The roof hatch of a 40 kg unmanned aircraft closes an opening 100 mm wide and 430 mm long, with 16 mm corner radii, over the avionics; it is opened in the field without tools, and 60 are needed a year. Its outside continues the pod's roof, which rises about 4 mm from the opening's front edge, falls about 30 mm to the rear edge, and drops about 5 mm from the middle to each side. Under it, 1.55 mm below the roof's outer face, a frame with M3 threaded inserts for the hatch's screws carries a hollow seal 4 mm wide and 1,010 mm long, 1 mm inside the opening's edge, which takes 0.03 N/mm to squeeze by 1.1 mm, while rain, 70 °C in the sun and up to 18 N of suction in cruise act on the hatch.

The outside has to match the roof, so I form polycarbonate sheet in a hollow tool, where the outer face takes the tool's shape. Polycarbonate stays stiff well above 70 °C. The wall is 1.4 mm, which puts the inner face just above the frame and onto the seal. A gap of 0.4 mm all round makes the lid 99.2 × 429.2 mm.

Seal and suction together push with 0.03 × 1,010 + 18 = 48 N. Eight thumb screws share that at 6 N each. The number comes from the thin lid, which bows between screws and would let the seal open. They stand in four pairs at 130 mm pitch, the first 20 mm behind the opening's front edge, and 36 mm each side of the middle. That is inside the seal, so their heads need O-rings. The holes are 3.4 mm, drilled after forming, and then the lid is painted.

The part in build123d (millimetres):

```python
"""The roof hatch, drawn in its place on the aircraft.

X runs to the left from the aircraft's middle, Y aft and Z up from the ground; the opening's front edge lies at y = -160.
"""

import math
from functools import cache
from build123d import *

POD_WALL = 1.4
SEAM = 0.4  # gap round a cover
POD = [
    (-649, 3, 245, 251, 248, 2, 2),
    (-646, 16, 235, 262, 248, 2, 2.1),
    (-634, 35, 220, 279, 248, 2.1, 2.3),
    (-600, 62, 200, 303, 248, 2.2, 2.7),
    (-550, 85, 184, 326, 248, 2.3, 3.3),
    (-480, 106, 174, 349, 249, 2.5, 4),
    (-380, 122, 171, 372, 250, 2.7, 4.7),
    (-250, 128, 171, 393, 252, 2.8, 5),
    (-100, 128, 171, 411, 255, 3, 5),
    (50, 127, 171, 411, 258, 3, 5),
    (150, 121, 173, 401, 264, 3, 4.8),
    (250, 108, 183, 384, 273, 2.9, 4),
    (350, 82, 208, 362, 287, 2.5, 3.1),
    (420, 55, 241, 346, 297, 2.1, 2.3),
    (460, 36, 265, 337, 301, 2, 2),
]
POD_DRAFT = 0.03  # the pod's roof falls from the middle to each side
HATCH_HALF, HATCH_Y, HATCH_R = 50, (-160, 270), 16  # the opening: half its width, its front and rear edges, its corner radius
HATCH_SCREW_X, HATCH_SCREW_Y = 36, range(-140, 251, 130)  # beside its seal


def eased(rows, count):
    """Rows at even steps along curves that pass through the given ones without overshooting them."""
    steps = [math.hypot(b[0] - a[0], max(abs(v - u) for u, v in zip(a[1:4], b[1:4]))) for a, b in zip(rows, rows[1:])]
    rates = [[(v - u) / h for u, v in zip(a, b)] for a, b, h in zip(rows, rows[1:], steps)]
    slopes = [rates[0], *([2 * p * q / (p + q) if p * q > 0 else 0 for p, q in zip(a, b)] for a, b in zip(rates, rates[1:])), rates[-1]]
    out = []
    for i in range(count):
        s, k = i * sum(steps) / (count - 1), 0
        while k < len(steps) - 1 and s > steps[k]:
            s, k = s - steps[k], k + 1
        t, h = s / steps[k], steps[k]
        out.append([(1 + 2 * t) * (1 - t) ** 2 * a + t * (1 - t) ** 2 * h * p + t * t * (3 - 2 * t) * b + t * t * (t - 1) * h * q
                    for a, b, p, q in zip(rows[k], rows[k + 1], slopes[k], slopes[k + 1])])
    return out


def hull_point(row, angle, ridge):
    y, half, bottom, top, mid, above, below = row
    c, s = math.cos(angle), math.sin(angle)
    high, n = (top - mid, above) if s > 0 else (mid - bottom, below)
    r = (abs(c) ** n + abs(s) ** n) ** (-1 / n)
    return Vector(half * r * c, y, mid + high * r * s - ridge * (above - 2) * half * r * abs(c) * max(s, 0))


def hull(rows, wall=0.0, count=36, around=36, ridge=0.0):
    """A smooth body along Y through rows; with wall, the room inside it. A room runs on past a wide end."""
    rows = eased(rows, count)
    grid = [[hull_point(row, 2 * math.pi * k / around, ridge) for k in range(around)] for row in rows]
    rings = []
    for i, ring in enumerate(grid):
        before, after = grid[max(i - 1, 0)], grid[min(i + 1, count - 1)]
        points = [p - (after[k] - before[k]).cross(ring[(k + 1) % around] - ring[k - 1]).normalized() * wall for k, p in enumerate(ring)]
        if wall and i in (0, count - 1):
            inward = 1 if i == 0 else -1
            if rows[i][1] < 5:
                points = [p + Vector(0, inward * wall, 0) for p in ring]
            else:
                ways = [a - b for a, b in zip(after, before)]
                points = [p + way * ((rows[i][0] - inward * 0.5 - p.Y) / way.Y) for p, way in zip(points, ways)]
        rings.append(Wire([Edge.make_spline(points, periodic=True, parameters=list(range(around + 1)))]))
    return Solid.make_loft(rings)


@cache
def pod(wall=0.0):
    return hull(POD, wall, 44, 40, POD_DRAFT)


ADD, CUT, KEEP = Mode.ADD, Mode.SUBTRACT, Mode.INTERSECT
HERE = Location()
UP, DOWN = Vector(0, 0, 1), Vector(0, 0, -1)


def pointing(point, way):
    """The place at point whose z axis points along way."""
    return Location(Plane(Vector(point), z_dir=Vector(way)))


def way_of(place, local=UP):
    return (place * Pos(Vector(local))).position - place.position


def twin(place, flip="x"):
    """The same place on the right side, for a piece that is symmetric, or mirrored, across its own axis `flip`."""
    across = lambda v: Vector(-v.X, v.Y, v.Z)
    x, z = across(way_of(place, (1, 0, 0))), across(way_of(place))
    return Location(Plane(across(place.position), x_dir=-x if flip == "x" else x, z_dir=-z if flip == "z" else z))


def pair(*places, flip="x"):
    """The places on the left, then their twins on the right."""
    return [*places, *(twin(place, flip) for place in places)]


def post(d, z0, z1, at=HERE, mode=ADD):
    """A cylinder on the z axis of a place."""
    with Locations(at * Pos(0, 0, (z0 + z1) / 2)):
        Cylinder(d / 2, abs(z1 - z0), mode=mode)


def slab(width, length, z0, z1, r, at=HERE, mode=ADD):
    """A plate with round corners."""
    with BuildSketch(Plane(at * Pos(0, 0, z0)), mode=Mode.PRIVATE) as outline:
        RectangleRounded(width, length, r)
    extrude(outline.sketch, z1 - z0, mode=mode)


def on_pod(point, way):
    """The place on the pod's skin that a ray from point meets first, z pointing out."""
    hit, normal = min(pod().find_intersection_points(Axis(point, way)), key=lambda h: (h[0] - Vector(point)).length)
    return pointing(hit, normal if normal.dot(Vector(way)) < 0 else -normal)


@cache
def hatch_screws():
    return [place for y in HATCH_SCREW_Y for place in pair(on_pod((HATCH_SCREW_X, y, 600), DOWN))]


def hatch_outline(grow, mode, z0=340):
    slab(2 * (HATCH_HALF + grow), HATCH_Y[1] - HATCH_Y[0] + 2 * grow, z0, 450, HATCH_R + grow, Pos(0, sum(HATCH_Y) / 2, 0), mode)


with BuildPart() as canopy:
    add(pod())
    hatch_outline(-SEAM, KEEP)
    add(pod(POD_WALL), mode=CUT)
    for place in hatch_screws():
        post(3.4, -4, 2, place, CUT)

result = canopy.part
```
